Air and dirt enter our robot vacuum cleaner through this nozzle, on their way from the floor to the dust bin.

Origin: the inlet's centre, at floor level, with the nose toward -y. The bin's inlet is 56 x 9 mm, 19 mm up. Between bin and nozzle lies a foam seal, 65 x 18 mm outside, squeezed to 2 mm.

The chassis floor, from 10 to 13 mm up, has an opening of 64.2 x 16.3 mm, centred at y = 0.45. Two bosses with 1.8 mm pilot holes end at 15 mm, at (±52, 0). A rubber lip with a flange, free height 13 to 15.25 mm, lies on the floor round the opening and out to (±46, -12). It has a 62.8 x 15.8 mm hole for the nozzle, and must be clamped.

The flow is 3.6 l/s, with sand, rice and hair. The robot crosses 8 mm door bars; ramps ahead protect anything that stays at least 7 mm up. Plan for 100,000 a year.

One moulding can be nozzle, seal seat and clamp. I choose ABS: stiff, cheap and good enough against household grit.

The throat is 56 × 9 mm at the top, like the bin's inlet, so 3.6 l/s rises at 7 m/s. Toward the floor it widens to 58.6 × 11.6 mm. Nothing that enters meets a narrowing ledge at the bin, and the taper lets the core draw out.

The nozzle ends 7 mm above the floor, as low as the ramps protect. That keeps the air fast beneath its front edge and still lets rice through.

A flange of 114 × 27 × 2 mm covers the whole rubber flange. Resting on the bosses at 15 mm, it squeezes the rubber by 0.25 mm. Its flat top, 17 mm up, leaves the 2 mm for the foam. Two screws hold it, in shallow recesses well outside the foam.

CAD program (build123d, mm):

```python
"""Suction mouth."""

from math import radians, tan
from build123d import *

def pairs(*places):
    """Each place on the left and on the right."""
    return [(side * x, y) for x, y in places for side in SIDES]


def lean(height, draft=1.0):
    return height * tan(radians(draft))


SIDES = (1, -1)
DRAFT = 1.0
ROOT = 0.6
SMALL_HOLE = 2.4
SMALL_BOSS = 4.8
MOUTH, MOUTH_Y, MOUTH_Z, MOUTH_WALL, MOUTH_EDGE_Z = (56, 9), -19, 15, 3, 7
MOUTH_FLANGE = (114, 27)
MOUTH_SCREWS = pairs((52, MOUTH_Y))
BIN_Z = 19
GASKET_GAP = 2


def oblong(w, d, r=0):
    with BuildSketch() as s:
        RectangleRounded(w, d, r) if r else Rectangle(w, d)
    return s.sketch


def outline(*corners):
    """A polygon; a third number rounds that corner."""
    with BuildSketch() as s:
        Polygon(*(c[:2] for c in corners), align=None)
        for x, y, r in (c for c in corners if len(c) > 2):
            fillet(s.vertices().sort_by_distance((x, y, 0))[0], r)
    return s.sketch


def section(*corners, start=0):
    """A half section (radius, height) to revolve about z from the bearing start."""
    return Rot(0, 0, start) * (Plane.XZ * outline(*corners))


def drafted(sketch, z0, z1, at=((0, 0),), draft=DRAFT):
    """The sketch extruded from z0 to z1, up or down, narrowing on its way; one at each place (x, y) or (x, y, turn)."""
    face = sketch.face()
    face, way = face if face.normal_at().Z > 0 else -face, (0, 0, abs(z1 - z0))
    solid = Solid.extrude_taper(face, way, draft) if draft else Solid.extrude(face, way)
    solid = solid if (z1 > z0) == (solid.center().Z > 0) else solid.mirror(Plane.XY)
    return [Location((x, y, z0), (0, 0, sum(turn))) * solid for x, y, *turn in at]


def stand(sketch, z0, z1, at=((0, 0),), draft=DRAFT):
    add(drafted(sketch, z0, z1, at, draft))


def sink(sketch, z0, z1, at=((0, 0),), draft=DRAFT):
    add(drafted(sketch, z0, z1, at, draft), mode=Mode.SUBTRACT)


def bore(d, z0, z1, at=((0, 0),), lead=0.0, draft=0.0):
    """Holes from z0 to z1, with a lead-in chamfer at z0."""
    way, r = 1 if z1 > z0 else -1, d / 2
    mouth = [(r + lead, z0), (r, z0 + way * lead)] if lead else [(r, z0)]
    tool = Solid.revolve(section((0, z0), *mouth, (r - lean(abs(z1 - z0), draft), z1), (0, z1)).face(), 360, Axis.Z)
    add([Pos(x, y) * tool for x, y in at], mode=Mode.SUBTRACT)


def inside_corners(shape):
    """The sharp inside edges of a shape."""
    sides, found = {}, []
    for face in shape.faces():
        for edge in face.edges():
            sides.setdefault(edge, []).append(face)
    for edge, faces in sides.items():
        first, second = (face.normal_at(edge @ 0.5) for face in (faces[0], faces[-1]))
        if first.get_angle(second) > 30 and first.cross(second).dot(edge % 0.5) < 0:
            found.append(edge)
    return ShapeList(found)


def level(edges, z):
    """The edges that lie at that height."""
    return ShapeList(edge for edge in edges if all(abs((edge @ t).Z - z) < 1e-4 for t in (0, 0.5, 1)))


def rooted(solid, z, r):
    """A wall, rib or boss with a fillet round its foot, which stands at that height."""
    box = solid.bounding_box()
    ground = brick(box.min.X - 5, box.max.X + 5, box.min.Y - 5, box.max.Y + 5, z, z + (10 if box.center().Z < z else -10))
    both = solid.fuse(ground).solid()
    return both.fillet(r, level(inside_corners(both), z)).cut(ground).solid()


def rib(sketch, z0, z1, at=((0, 0),), draft=DRAFT, root=ROOT):
    """Stands the sketch on a face at z0, with a fillet at its root."""
    solid = rooted(drafted(sketch, z0, z1, draft=draft)[0], z0, root)
    add([Location((x, y, 0), (0, 0, sum(turn))) * solid for x, y, *turn in at])


def brick(x0, x1, y0, y1, z0, z1):
    return Solid.make_box(abs(x1 - x0), abs(y1 - y0), abs(z1 - z0), Plane((min(x0, x1), min(y0, y1), min(z0, z1))))


MOUTH_TOP = BIN_Z - GASKET_GAP
MOUTH_SEAT = MOUTH_TOP - 0.3  # screws bear on the two seats

(w, d), top, screws = MOUTH, MOUTH_TOP, [(x, 0) for x, _ in MOUTH_SCREWS]
with BuildPart() as p:
    stand(oblong(*MOUTH_FLANGE, 4), MOUTH_Z, top, draft=0)  # flange, which also clamps the lip
    rib(oblong(w + 2 * MOUTH_WALL, d + 2 * MOUTH_WALL, 5), MOUTH_Z, MOUTH_EDGE_Z)
    sink(oblong(w + 2.6, d + 2.6, 3.3), MOUTH_EDGE_Z, top, draft=7.5)
    bore(SMALL_BOSS, top, MOUTH_SEAT, screws)
    bore(SMALL_HOLE, MOUTH_SEAT, MOUTH_Z, screws)

result = p.part
```
